We need one plate that serves a small classroom robot twice, as battery floor and as deck; 100,000 a year.

Take the middle of its four posts as datum. The posts have M4 ends, 48 mm to each side and 8 mm ahead and behind. The robot's side plates stand 112 mm apart.

As the deck it carries a controller on two M4 screws, 40 mm to each side. It also carries a hanging sensor post on two M4 screws, 60 mm ahead and 8 mm to each side. A collision pushes that post with 10 N, 58 mm below the plate's middle. As the floor it carries a 160 g battery pack, stuck down by a tape 20 × 40 mm that runs lengthwise over the datum.

Pupils will bolt other M4 parts to it on an 8 mm grid. Dry rooms only.

The posts call for width and the sensor post for reach, so the plate is a T: a bar 104 × 24 mm, with a 24 mm wide stem that reaches 72 mm from the datum. The bar leaves 4 mm to each side plate. A short tab opposite the stem, out to 32 mm, gives pupils more holes and the tape its full length. As the floor, the same plate is simply turned round, so one blanking die makes both.

The collision bends the stem by 10 × 58 = 580 N mm. Across a row of three holes 11.4 mm of metal is left, and at 3 mm thickness that gives 34 MPa. 6061-T6 bears it easily.

There are forty 4.2 mm holes, mostly in rows of three at 8 mm, placed so that posts, controller and sensor post each find theirs. The outermost lie 1.9 mm from an edge, too near to punch in 3 mm plate without bulging it. The outline is therefore blanked in one stroke and the holes are drilled. The plate is then tumbled, since burrs would cut pupils' fingers, and anodised.

Six holes miss the pupils' 8 mm grid. The stem's rows at 60 and 68 mm are 4 mm off it, because the sensor post needs the first; they take only parts that bolt to these two rows alone. The single hole is at 48 mm, on the grid. At 50 mm, halfway between the rows beside it, it would be 2 mm off, and a part bolted to the row at 40 mm couldn't use it too.

The part in CadQuery (millimetres):

```python
"""T plate."""

import cadquery as cq

GRID = 8
HOLE = 4.2  # clears M4
STRIP = 24  # width of bar and stem
PLATE_T = 3
PLATE_R = 1.5
T_BAR = 104
T_STEM = 72
T_TAB = 32
T_STEM_ROWS = (24, 40, 60, 68)
T_STEM_SINGLE = 48  # on the pupils' grid
T_BAR_COLUMNS = (8, 24, 40, 48)
SIDES = (1, -1)

three = (-GRID, 0, GRID)
holes = [(x, -y) for y in (*T_STEM_ROWS, -T_STEM_ROWS[0]) for x in three] + [(0, -T_STEM_SINGLE)]
holes += [(s * x, y) for x in T_BAR_COLUMNS for s in SIDES for y in three]

bar = cq.Workplane("XY").rect(T_BAR, STRIP).extrude(PLATE_T)
stem = cq.Workplane("XY").center(0, (T_TAB - T_STEM) / 2).rect(STRIP, T_STEM + T_TAB).extrude(PLATE_T)

result = (
    bar.union(stem)
    .edges("|Z")
    .fillet(PLATE_R)
    .faces(">Z")
    .workplane(origin=(0, 0, 0))
    .pushPoints(holes)
    .hole(HOLE)
)
```
